Each of a tape picker's two fingers hangs below its carriage on an upright shaft, and a lever on top turns it. Design the shaft; 10,000 a year, the same for both sides.

Heights are from the underside of the finger's fork:

- Finger: a fork 8 mm high with a slot 2.5 mm wide. It slides on from the front, is clamped, and must not slip down or turn.
- Bearings, 3.15 mm wide: on the left from 8.2 to 24.4; on the right from 8.2 to 11.4 and from 16.9 to 24.4.
- Lever: a glass-filled nylon hub from 24.6 to 28.9 with a D-shaped bore, 2.97 mm round and 2.47 mm across the flat. It is pressed on for good, with its flat on the same side as the fork's.

The cartridge pulls with 10 N, 6.3 mm below the fork and 4.5 mm beside the axis. The shaft swings through 10.4° at every grip.

A straight pin with flats does all of this, so it is turned from bar and ground where it runs. Stainless 303 cuts freely and needs no plating, which would upset the fit.

It is 30.2 mm long. For the finger, a notch 0.5 mm deep and 8.1 mm long leaves 2.5 mm across. Below it, 1.3 mm of full round remain as a collar that carries the fork. The top 4.3 mm have a second flat, 0.5 mm deep, on the same side, and a knurl that bites in the lever. The two flats pass on the 45 N mm that the cartridge's pull makes.

The worst section is the notch's upper end, just under the bearing. There 10 N × 14.4 mm = 144 N mm, on about 2.5 mm³, gives 57 MPa, far below the steel's yield. Both ends are chamfered by 0.3 mm.

CAD program (CadQuery, mm):

```python
"""Finger shaft. A notch above the collar carries the finger; the lever's end is knurled and has a flat.
Origin: the shaft's axis, at its lower end, 1.3 below the fork's underside. FINGER_Z, FORK_Z, LEVER_Z and SHAFT_Z are heights in the whole picker."""

import cadquery as cq

LEAD_IN = 0.3
FINGER_Z = (13.5, 29.8)
SHAFT_D = 3
SHAFT_FLAT = 2.5
SHAFT_GRIP = (8, 4.3)
SHAFT_COLLAR = 1.3
FORK_Z = FINGER_Z[1] - SHAFT_GRIP[0]
LEVER_Z = 46.4
SHAFT_Z = FORK_Z - SHAFT_COLLAR
SHAFT_L = LEVER_Z + SHAFT_GRIP[1] - SHAFT_Z

shaft_flats = [(SHAFT_COLLAR, SHAFT_COLLAR + SHAFT_GRIP[0] + 0.1), (SHAFT_L - SHAFT_GRIP[1], SHAFT_L)]

r = SHAFT_D / 2
shaft = cq.Workplane("XY").circle(r).extrude(SHAFT_L).faces("<Z or >Z").edges().chamfer(LEAD_IN)
for start, end in shaft_flats:
    shaft = shaft.cut(
        cq.Workplane("XY", origin=(SHAFT_FLAT - r, 0, start))
        .box(SHAFT_D, SHAFT_D, end - start, centered=(False, True, False))
    )

result = shaft
```
